Clippings must stay out of a cutter's crank drive, and fingers too. Datum: the mounting plate's face, on the crank's axis; x along the push rod.

- Aluminium bearing housing: ring 43 mm in diameter, top at z = 16.5; neck 24 wide, up to x = 65; ears 3 thick at x = 55 to 65.
- The front bearing's outer ring, 37 mm outside and 28.9 inside, is flush with the housing's top. It is pressed in with 0.02 mm, and must not creep out when the housing gets 50 K warm.
- M4 studs at (36, ±20.5), standing 9 mm off the plate.
- Connecting rod: sweeps 16 mm round the axis. Highest moving point: a screw head at z = 30.4.
- Push rod: 10 mm, axis at z = 13, leaves toward +x. A guide block stands at x = 68.

The cover carries no working load. 40 a year, with no money for a mould.

Forty a year without a mould, and a shape with an inner lip, point to powder-printed PA12.

The shell is 33 mm high with 1.5 mm walls, so its roof clears the highest screw head by 1.1 mm. It rests on the housing's ring and straddles the neck with 0.3 mm on each side. Two legs reach the plate between ring and ears, and their 3 mm feet fit over the studs. It ends at x = 67.5, 0.5 mm before the guide block. A slot 11.5 mm wide, open toward the plate, lets it drop over the push rod.

Its walls stay 3.3 mm off the plate to clear the ears, but only up to x = 65.5. If they stayed up past the housing's end, a hole of 3 x 3.3 mm on each side before the guide block would let in small clippings. So from x = 65.5 on they run down to z = 0.3, which leaves gaps of 0.5 mm at most to the housing's end, the guide block and the plate.

The bearing needs a stop: 37 mm x 11 x 10⁻⁶ x 50 K = 0.02 mm, which is all of its grip. So a lip 1.5 mm thick, with a 34 mm bore, overlaps the outer ring by 1.5 mm, all round except beyond x = 8. It stays clear of the inner ring.

The model, in FreeCAD:

```python
"""Crank cover. Shuts in crank, connecting rod and wrist. It lies on the housing's ring, straddles its neck with two legs on the plate at z = 0, and ends at the guide block.
Its lip keeps the bearings in their seat."""

import math
import FreeCAD as App
import Part
from FreeCAD import Vector

CLEAR = {3: 3.4, 4: 4.5, 5: 5.5}  # clearance holes
BEARING_W = 7
SHEET = 3
BOSS_H = 5
MOTOR_X = 22
GUIDE_X = 124
GUIDE_L = 68
GUIDE_AXIS = 13
ROD_D = 10
HOUSING_D = 43
HOUSING_NECK = 24
HOUSING_BLEND = 6.5
HOUSING_EAR = 10
HOUSING_STUDS = [(-14, -24.5), (-14, 24.5), (60, -19), (60, 19)]  # from the crank's axis
HOUSING_END = HOUSING_STUDS[-1][0] + HOUSING_EAR / 2
REAR_Y = BOSS_H + 0.5  # the crank's two bearings lie side by side
FRONT_Y = REAR_Y + BEARING_W
HOUSING_TOP = FRONT_Y + BEARING_W
COVER_H, COVER_WALL, COVER_PLAY, COVER_LEG = 33, 1.5, 0.3, 18
COVER_LIP, COVER_LIP_END = 34, 8  # its lip over the front bearing's outer ring: the bore, and the end toward the neck
COVER_END, COVER_EAR, COVER_STUDS = GUIDE_X - GUIDE_L / 2 - MOTOR_X - 0.5, 11, [(36, -20.5), (36, 20.5)]  # from the crank's axis
COVER_FOOT = HOUSING_END + 0.5  # from here on its walls come down to the plate, and keep clippings out before the guide block


def housing_plan(neck=HOUSING_NECK, end=HOUSING_END, inset=0):
    """The ring round the bearings and the neck along the push rod."""
    r, y, x = HOUSING_D / 2 - inset, neck / 2 - inset, end - inset
    blend = HOUSING_BLEND + inset
    # centre of the blend between ring and neck, and where it meets the ring
    cy = y + blend
    cx = math.sqrt((r + blend) ** 2 - cy ** 2)
    tx, ty = cx * r / (r + blend), cy * r / (r + blend)
    middle = (math.atan2(-cy, -cx) - math.pi / 2) / 2
    mx, my = cx + blend * math.cos(middle), cy + blend * math.sin(middle)
    edges = [
        Part.Arc(Vector(tx, ty, 0), Vector(mx, my, 0), Vector(cx, y, 0)),
        Part.LineSegment(Vector(cx, y, 0), Vector(x, y, 0)),
        Part.LineSegment(Vector(x, y, 0), Vector(x, -y, 0)),
        Part.LineSegment(Vector(x, -y, 0), Vector(cx, -y, 0)),
        Part.Arc(Vector(cx, -y, 0), Vector(mx, -my, 0), Vector(tx, -ty, 0)),
        Part.Arc(Vector(tx, -ty, 0), Vector(-r, 0, 0), Vector(tx, ty, 0)),
    ]
    return Part.Face(Part.Wire([e.toShape() for e in edges]))


def slot(centre, along, across, length, width):
    """A slot; length is between the centres of its ends."""
    a, b = centre - along * (length / 2), centre + along * (length / 2)
    side, tip = across * (width / 2), along * (width / 2)
    edges = [
        Part.LineSegment(a + side, b + side),
        Part.Arc(b + side, b + tip, b - side),
        Part.LineSegment(b - side, a - side),
        Part.Arc(a - side, a - tip, a + side),
    ]
    return Part.Face(Part.Wire([e.toShape() for e in edges]))


neck, legs = HOUSING_NECK + 2 * (COVER_PLAY + COVER_WALL), COVER_STUDS[0][0]
cover = housing_plan(neck, COVER_END).extrude(Vector(0, 0, COVER_H))
cover = cover.makeFillet(COVER_WALL, [e for e in cover.Edges if e.BoundBox.ZMin > COVER_H - 0.01])

feet = slot(Vector(legs, 0, 0), Vector(0, 1, 0), Vector(1, 0, 0), 2 * COVER_STUDS[1][1], COVER_EAR).extrude(Vector(0, 0, SHEET))
for x, y in COVER_STUDS:
    feet = feet.cut(Part.makeCylinder(CLEAR[4] / 2, SHEET + 2, Vector(x, y, -1)))
cover = cover.fuse(feet).removeSplitter()
cover = cover.cut(housing_plan(neck, COVER_END, COVER_WALL).extrude(Vector(0, 0, COVER_H - COVER_WALL)))

for start, end, high in ((-HOUSING_D, legs - COVER_LEG / 2, HOUSING_TOP - SHEET), (legs + COVER_LEG / 2, COVER_FOOT, SHEET + COVER_PLAY),
                         (COVER_FOOT, COVER_END + 1, COVER_PLAY)):  # it clears the housing's ring, its ears, and the plate
    cover = cover.cut(Part.makeBox(end - start, HOUSING_D + 2, high, Vector(start, -HOUSING_D / 2 - 1, 0)))

lip_z = HOUSING_TOP - SHEET
lip = Part.makeCylinder(HOUSING_D / 2, COVER_WALL, Vector(0, 0, lip_z))
lip = lip.cut(Part.makeCylinder(COVER_LIP / 2, COVER_WALL + 2, Vector(0, 0, lip_z - 1)))
lip = lip.cut(Part.makeBox(HOUSING_D, HOUSING_D + 2, COVER_WALL + 2, Vector(COVER_LIP_END, -HOUSING_D / 2 - 1, lip_z - 1)))
cover = cover.fuse(lip).removeSplitter()

rod = slot(Vector(COVER_END, 0, 0), Vector(0, 0, 1), Vector(0, 1, 0), 2 * GUIDE_AXIS, ROD_D + 1.5)  # it comes down over the push rod
cover = cover.cut(rod.extrude(Vector(-2 * COVER_WALL, 0, 0))).removeSplitter()

result = cover
Part.show(result)
```
